- Lever body of a drum-brake slack adjuster; encloses its gear.
- Datum: camshaft axis at the back face; y towards the clevis pin, z towards the cover.
- Bush, 18.05 mm outside, 14 long: y 130, z 22. It takes 12.5 kN along -x; the clevis leaves 25 mm clear towards +x.
- Worm wheel, 63.95 mm, z 5.1 to 38.9, O-ring at its back; control disc, 63.6 mm, above.
- Worm shaft along x at y 41.5, z 22: thread 29.95 mm, pushing 57 kN towards +x, to stop at x 10.7; journal 15.95 mm to x 20.
- Clutch and pinion, 33.6 mm, x -46 to -22; spring, 29 mm, from x 22.
- Caps, M36 x 1.5 with 38.95 mm flanges, at x -59 and 48. A 2.5 x 6 mm rivet keys each to the barrel; its hole is drilled into both threads at once, when the cap is tight or set.
- Rack's room: x -44.35 to -26, y -17 to 61.8, from z 37.05 up. Its 6 mm return spring, at x -41.2, ends at y 22.
- Cover on a 0.5 mm gasket at z 44, six M4 screws.
- Grease plug, M5 x 8, at x -2, y 64, z 35; its hole slants down into the worm's bore.
- Salt water; 100,000 a year.

The body needs closed chambers and a strong arm in one piece, so it is sand cast in ductile iron, machined and painted. The parting runs through the barrel's axis, with 2 to 3 degrees of draft to each side.

The arm is 14 mm thick and 50 mm wide at y 84, where bending gives 12,500 x 46 / (14 x 50² / 6) = 99 MPa. Its flank is cut back to x 17 for the clevis.

The worm's 30 mm bore backs the thread's tips, and ends in a shoulder at x 10.7 that takes the thrust. A 16 mm bore beyond it guides the journal.

The rack's pocket is cut no nearer than x -26 and its floor edges are rounded 1 mm, because the web between pocket, wheel bore and clutch chamber carries brake load. This web still needs a fatigue test.

The barrel is 43.5 mm across, which leaves 3.75 mm outside the cap threads. Chamfers of 0.4 mm lead wheel and caps in.

The model, in CadQuery:

```python
"""Housing."""

import cadquery as cq
from math import acos, asin, atan2, cos, degrees, dist, radians, sin, tan

FACE, MID, DRAFT = 44, 22, 2  # cover face; height of worm axis and parting
HUB_R, WEB_R = 45, 17  # the web blends the hub into the barrel's spring end
LOBES = [((0, 0), HUB_R), ((-34, 62), 12.5), ((-33.5, -11.5), 14)]  # cover outline: hub, peak, corner
CENTRES, BARREL_D, HEX_SIDE, SPRING_SIDE = 41.5, 43.5, -59, 48
LEVER, TIP, ARM_T, ROOT_Y, ROOT_W, TIP_W = 130, 146, 14, 84, 50, 35
RELIEF_X, RELIEF_Y, RELIEF_R = 17, 92.5, 16  # clevis clearance on the arm's flank
EYE_D = 18
BORE_D, BACK_WALL, BACK_D, MOUTH = 64, 5, 44.5, 0.4  # MOUTH: the chamfer that leads wheel and caps in
SCREW_R, TAIL = 39.3, 242.5  # screw circle; angle of its first screw
SCREW_DRILL, SCREW_TAP, GREASE_DRILL, GREASE_TAP = 7.8, 6.6, 17, 10  # depths
GREASE_AT, GREASE_WAY = (-2, 64, 35), (0, -0.6, -0.8)
GLAND_D = 51.6
GLAND_H = 1.3
STUB_D = 16
WORM_TO = 10
LIFT = 0.7
SHOULDER_X = -22
PINION_M = 1
PINION_N = 32
ADDENDUM = 0.8
CAVITY_D, CHAMBER_D, POCKET_D, POCKET_X, POCKET_STEP = 30, 34.5, 29.5, 19.5, 31  # the cavity backs the worm's tips
FLANGE_SEAT = 39
FLANGE_H = 2.5
SEAT_DEEP = 2
SET_ROOM = 0.8  # free room under the spring cap's flange: the cap's depth sets the preload
CAP_D = 36
CAP_TAP = 14.5
RIVET_R = 17.4
RIVET_ANGLE = 200
RIVET_D = 2.5
RIVET_HOLE = 6.5
CAP_X = HEX_SIDE + SEAT_DEEP - FLANGE_H
SPRING_CAP_X = SPRING_SIDE - SEAT_DEEP + FLANGE_H
RACK_X = -37.9
RACK_FROM = -17
RACK_TO = 44.8
RACK_GAP = 0.15
RACK_CORNER = 2.5
TOE_FROM = -11.5
RACK_WALL = -26
FLOOR_R = 1
RETURN_END = 22
RETURN_D = 6
PITCH_Z = MID + PINION_M * PINION_N / 2
GASKET_T = 0.5
COVER_Z = FACE + GASKET_T
DISC_Z = 39.1
DISC_D = 63.6
FREE_ANGLE, SWING = 7, 38
WORM_AXIS = cq.Location((0, CENTRES, MID), (0, 90, 0))
GREASE_AXIS = cq.Plane(GREASE_AT, normal=tuple(-c for c in GREASE_WAY)).location


def polar(r, angle, centre=(0, 0)):
    return centre[0] + r * cos(radians(angle)), centre[1] + r * sin(radians(angle))


def on_worm(x, flip=False):
    return WORM_AXIS * cq.Location((0, 0, x), (180 * flip, 0, 0))


def rack_at(swing):
    """How far the control disc has pushed the rack when the lever has swung by that many degrees."""
    return DISC_D / 2 * sin(asin(2 * TOE_FROM / DISC_D) + radians(swing - FREE_ANGLE)) - TOE_FROM


TRAVEL = round(rack_at(SWING))
SCREWS = [(-34, 70), (-43, 27), (-9.5, 54.3), *(polar(SCREW_R, TAIL + 90 * k) for k in range(3))]
RIVET_AT = polar(RIVET_R, -RIVET_ANGLE)
HEX_CAP_AT = on_worm(CAP_X) * cq.Location((0, 0, 0), (0, 0, 180))
SPRING_CAP_AT = on_worm(SPRING_CAP_X, True)
RIVETS = [cap * cq.Location((*RIVET_AT, 0)) for cap in (HEX_CAP_AT, SPRING_CAP_AT)]


def turned(profile, at):
    """Revolves a list of (radius, height) about the z axis of a place."""
    body = cq.Workplane("XZ").polyline(profile).close().revolve(360, (0, 0, 0), (0, 1, 0))
    return cq.Workplane(obj=body.val().moved(at))


def steps(start, *rows):
    """The profile of a stepped bore from rows of (diameter, end)."""
    ends = [start, *(end for _, end in rows)]
    return [(0, start), *((d / 2, z) for k, (d, _) in enumerate(rows) for z in ends[k:k + 2]), (0, ends[-1])]


def drilled(d, depth):
    return [(0, 0), (d / 2, 0), (d / 2, depth), (0, depth + 0.3 * d)]


def rounded(corners):
    """A prism up to the cover face from rows of (x, y, corner radius)."""
    body = cq.Workplane().polyline([corner[:2] for corner in corners]).close().extrude(FACE)
    for x, y, radius in corners:
        if radius:
            body = body.edges(cq.NearestToPointSelector((x, y, FACE / 2))).fillet(radius)
    return body


def teardrop(grow=0):
    """The cover's outline: three lobes and their tangents."""
    pairs = list(zip(LOBES, LOBES[1:] + LOBES[:1]))
    normals = [degrees(atan2(b[1] - a[1], b[0] - a[0]) - acos((r - s) / dist(a, b))) for (a, r), (b, s) in pairs]
    centre, radius = LOBES[0]
    outline = cq.Workplane(origin=(0, 0, MID)).moveTo(*polar(radius + grow, normals[-1], centre))
    for k, ((a, r), (b, s)) in enumerate(pairs):
        middle = normals[k - 1] + (normals[k] - normals[k - 1]) % 360 / 2
        outline = outline.threePointArc(polar(r + grow, middle, a), polar(r + grow, normals[k], a))
        outline = outline.lineTo(*polar(s + grow, normals[k], b))
    return outline.close()


def arm_section(y, width, height, corner):
    lean = height / 2 * tan(radians(3))
    half = [(width / 2 - lean, -height / 2), (width / 2, 0), (width / 2 - lean, height / 2)]
    points = [cq.Vector(x, y, MID + z) for x, z in half + [(-x, -z) for x, z in half]]
    section = cq.Face.makeFromWires(cq.Wire.makePolygon(points, close=True))
    return section.fillet2D(corner, [v for v in section.Vertices() if abs(v.Z - MID) > 1]).outerWire()


def blended(body, tool, radius):
    """Joins a tool to the body and rounds the edges where the two meet."""
    old = cq.Compound.makeCompound([*body.edges().vals(), *tool.edges().vals()])

    def is_new(edge):
        return old.distance(cq.Vertex.makeVertex(*edge.positionAt(0.5).toTuple())) > 1e-3

    return body.union(tool).edges().filter(is_new).fillet(radius)


def make_casting():
    """The housing's outer form, with stock on the faces that are milled."""
    casting = teardrop(1).extrude(MID + 10, taper=DRAFT).union(teardrop(1).extrude(-MID - 2, taper=DRAFT))
    casting = casting.edges("<Z").fillet(12)
    web = cq.Workplane(cq.Plane((HUB_R + 0.5 - WEB_R, 0, MID), (-1, 0, 0), (0, 1, 0))).circle(WEB_R).extrude(CENTRES)
    barrel = cq.Workplane(cq.Plane((-70, CENTRES, MID), (0, -1, 0), (1, 0, 0))).circle(BARREL_D / 2).extrude(140)
    casting = blended(casting.union(web), barrel, 3)
    flare = [arm_section(ROOT_Y - 32 * s, ROOT_W + 8 * s + 40 * s * s, ARM_T + 23 * s * s, 2 + 11 * s * s) for s in (1, 0.75, 0.5, 0.25, 0)]
    casting = blended(casting, cq.Workplane(obj=cq.Solid.makeLoft(flare)), 2.5)
    arm = cq.Solid.makeLoft([flare[-1], arm_section(TIP + 3, TIP_W, ARM_T, 2)])
    return casting.union(cq.Workplane(obj=arm))


TRIM = [(HEX_SIDE, -TIP, 0), (SPRING_SIDE, -TIP, 0), (SPRING_SIDE, RELIEF_Y, 0), (RELIEF_X, RELIEF_Y, RELIEF_R), (RELIEF_X, TIP, 1.5), (1 - TIP_W / 2, TIP, 4), (HEX_SIDE, 104, 0)]
HEX_BORE = steps(HEX_SIDE, (FLANGE_SEAT, HEX_SIDE + SEAT_DEEP), (CAP_D, HEX_SIDE + CAP_TAP), (CHAMBER_D, SHOULDER_X), (CAVITY_D, WORM_TO + LIFT), (STUB_D, POCKET_X))
SPRING_BORE = steps(POCKET_X, (POCKET_D, POCKET_STEP), (CHAMBER_D, SPRING_SIDE - CAP_TAP), (CAP_D, SPRING_SIDE - SEAT_DEEP - SET_ROOM), (FLANGE_SEAT, SPRING_SIDE))
RACK_TIP = PITCH_Z - ADDENDUM
RACK_UNDER = DISC_Z + RACK_GAP
RACK_TOP = COVER_Z - RACK_GAP
RETURN_X = RACK_X - RETURN_D / 2 - 2 * RACK_GAP
LUG_X, LUG_Z, TEETH_FROM = RETURN_X - RETURN_D / 2, RACK_TOP - RETURN_D, 20
CHANNEL = (LUG_X - RACK_GAP, RACK_FROM, RACK_WALL, RETURN_END)
TROUGH = (CHANNEL[0], RACK_FROM, RACK_X - RACK_GAP, RETURN_END)
HEAD_POCKET = (TROUGH[2], TEETH_FROM - 4, RACK_WALL, RACK_TO + TRAVEL)
TROUGH_Z, RELIEF_D = LUG_Z - RACK_GAP, 3
POCKETS = [(CHANNEL, RACK_UNDER - RACK_GAP), (HEAD_POCKET, RACK_TIP - RACK_GAP), (TROUGH, TROUGH_Z)]  # x0, y0, x1, y1 and floor


def pocket(box, floor, corner):
    x0, y0, x1, y1 = box
    body = cq.Workplane(origin=((x0 + x1) / 2, (y0 + y1) / 2, floor)).rect(x1 - x0, y1 - y0).extrude(FACE)
    return body.edges("|Z").fillet(corner)


housing = make_casting().intersect(rounded(TRIM))
housing = housing.cut(turned(steps(0, (BACK_D, BACK_WALL - GLAND_H), (GLAND_D, BACK_WALL), (BORE_D, FACE)), cq.Location()))
for bore in (HEX_BORE, SPRING_BORE):
    housing = housing.cut(turned(bore, WORM_AXIS))
for place, d in ((cq.Location((0, 0, FACE), (180, 0, 0)), BORE_D), (on_worm(HEX_SIDE), FLANGE_SEAT), (on_worm(SPRING_SIDE, True), FLANGE_SEAT)):
    housing = housing.cut(turned([(0, 0), (d / 2 + MOUTH, 0), (d / 2, MOUTH), (0, MOUTH)], place))
for place in RIVETS:
    housing = housing.cut(turned(drilled(RIVET_D, RIVET_HOLE), place))

channel, head_pocket, trough = (pocket(box, floor, RACK_CORNER) for box, floor in POCKETS)
pockets = channel.union(head_pocket).union(trough).edges("<Z").fillet(FLOOR_R)
housing = housing.cut(pockets)

# a corner relief and a flat for the end of the rack's return spring
spring_bed = (
    cq.Workplane(origin=(0, 0, TROUGH_Z))
    .moveTo(*polar(RELIEF_D / 2, -45, (TROUGH[0], RETURN_END)))
    .circle(RELIEF_D / 2)
    .extrude(FACE)
    .moveTo((TROUGH[0] + TROUGH[2] + RELIEF_D) / 2, RETURN_END - RELIEF_D / 2)
    .slot2D(TROUGH[2] - TROUGH[0] + RELIEF_D, RELIEF_D)
    .extrude(FACE)
)
housing = housing.cut(spring_bed)

housing = housing.cut(cq.Workplane().moveTo(0, LEVER).circle(EYE_D / 2).extrude(FACE))
for radius, depth in ((2, SCREW_TAP), (1.65, SCREW_DRILL)):
    housing = housing.cut(cq.Workplane(origin=(0, 0, FACE)).pushPoints(SCREWS).circle(radius).extrude(-depth))
housing = housing.cut(turned(steps(-GREASE_DRILL, (4.2, -GREASE_TAP), (5, 3)), GREASE_AXIS))

result = housing
```
